Please design one of the two bearings for the joint shaft of a robot finger. There are 20 such joints in a hand and 500 hands a year, so 10,000 pieces.

Take the middle of the joint as datum and measure along the shaft. The shaft's ground journal is 3.98 mm across, of stainless steel, and keeps that size up to 4.76 mm, where the bevel at its end begins. The housing is an aluminium tongue, bored 9.03 mm right through, whose side face lies at 4.4 mm. The cheek of the next link turns past at 5.1 mm. On the inner side a ring magnet, 8 mm across, turns with the shaft and ends at 2.35 mm. A sensor reads its field, which you mustn't disturb.

The shaft swings back and forth at up to 50 rpm, in grease. In use the bearing carries up to 220 N. A knock on the finger puts up to 450 N on it, with the joint at rest, and must leave no dent.

There are only 2.75 mm between magnet and cheek, and 450 N to bear. A ball bearing that fits takes about 200 N at rest, so this is a plain bush. Phosphor bronze isn't magnetic, and it suits slow swinging in grease.

I make it 2.5 mm long, from 2.5 to 5.0 mm, which leaves 0.15 mm to the magnet and 0.1 mm to the cheek. The bore is reamed to 4 mm, for 0.02 mm of play. The small bevel at its inner end and the one on the shaft's end leave 2.11 mm that bears, from 2.65 to 4.76 mm: 450 / (4 × 2.11) = 53 MPa, under half of the 120 or so that bronze takes at rest.

Outside it is 9 mm, so it slides into the tongue with a film of retaining compound and can line up on the shaft while that cures. A flange, 10.2 mm across and 0.6 mm thick, stops it on the tongue's side and sets its depth. The inner end is bevelled by 0.3 mm to lead it in.

CAD program (CadQuery, mm):

```python
"""Journal bush, along z. Its inner face lies at z = 0, which is 2.5 mm from the middle of the joint; its flange is at the top."""

import cadquery as cq

BEARING_D, BEARING_W, FLANGE_D, FLANGE_T, BORE_LEAD_IN = 9, 2.5, 10.2, 0.6, 0.15  # the shaft's two bronze bushes; no ball bearing of this size bears a knock
BEARING_BORE = 4
LEAD_IN = 0.3

bore_d = BEARING_BORE

bore, seat, flange, under = bore_d / 2, BEARING_D / 2, FLANGE_D / 2, BEARING_W - FLANGE_T
bush = (
    cq.Workplane("XZ")
    .polyline([(bore, 0), (seat - LEAD_IN, 0), (seat, LEAD_IN), (seat, under), (flange, under), (flange, BEARING_W), (bore, BEARING_W)])
    .close()
    .revolve(360, (0, 0), (0, 1))
    .edges("%CIRCLE")
    .edges(cq.selectors.RadiusNthSelector(0))
    .chamfer(BORE_LEAD_IN)
)

result = bush
```
